A toothed spool in a satellite is held by a small pin on a swinging lever, until a line that draws the pin in is melted. This is the pin. Two are needed a year.

Heights from the base plate's outer face:
- The line, 0.4 mm thick, pulls sideways at 2.5 with about 6 N and must not slip off.
- The base plate, from 3.5 to 7, has a slot 3.4 mm wide that the pin travels along. The slot's end stops it.
- The lever lies from 7.1 to 9.6 and has a 2.0 mm hole.
- The teeth lie from 10 to 12. A 2 mm round just fits between two of them; they push with 4.1 N.
- An arm passes over at 12.4, and nothing may stand below 0.
- Vacuum, no oil, -40 to 70 °C.

One small turned pin can do all three jobs: take the line, ride in the slot and hold the teeth. I make it from stainless 303, turned, grooved and parted off in one chucking.

The body is 3 mm across, with 0.4 mm of play in the slot. At 7.1 it steps down to a nose of 2.02 mm. The nose presses through the lever up to the shoulder, which sets the height, and goes on to 11.8. That gives 1.8 mm of overlap with the teeth and stays 0.6 under the arm.

A groove 0.9 mm wide, with a 2 mm neck, is centred on 2.5 and takes the line's knot. The pull of 6 N acts 4.6 mm from the shoulder: 28 N mm on a 2.02 mm section is 34 MPa, so the pin isn't near its limit. It starts at 0.8, inside the plate's outer face.

CAD program (CadQuery, mm):

```python
"""Lock cylinder. Its nose is pressed through the lever up to the shoulder; the lock line is knotted in its groove.
Drawn with its foot on z = 0, which lies 0.8 above the base plate's outer face."""

import cadquery as cq

PRESS = 0.02  # the nose is turned this much over the lever's hole
BREAK = 0.3  # lead-in chamfer
END_T = 7
LINE_Z = 2.5
LEVER_Z = END_T + 0.1
CYLINDER_Z = (0.8, 11.8)
CYLINDER_D = 3
CYLINDER_NOSE = 2
CYLINDER_GROOVE = (2, 0.9)


def revolved(outline):
    """A turned body from its half section, given as (diameter, z)."""
    points = [(d / 2, z) for d, z in outline]
    return cq.Workplane("XZ").polyline(points).close().revolve(360, (0, 0), (0, 1))


NOSE_D = CYLINDER_NOSE + PRESS
CYLINDER_L = CYLINDER_Z[1] - CYLINDER_Z[0]
SHOULDER_Z = LEVER_Z - CYLINDER_Z[0]
GROOVE_Z = LINE_Z - CYLINDER_Z[0] - CYLINDER_GROOVE[1] / 2

d, (neck, width) = CYLINDER_D, CYLINDER_GROOVE

result = revolved([(0, 0), (d, 0), (d, GROOVE_Z), (neck, GROOVE_Z), (neck, GROOVE_Z + width), (d, GROOVE_Z + width), (d, SHOULDER_Z), (NOSE_D, SHOULDER_Z),
                 (NOSE_D, CYLINDER_L - BREAK), (NOSE_D - 2 * BREAK, CYLINDER_L), (0, CYLINDER_L)])
```
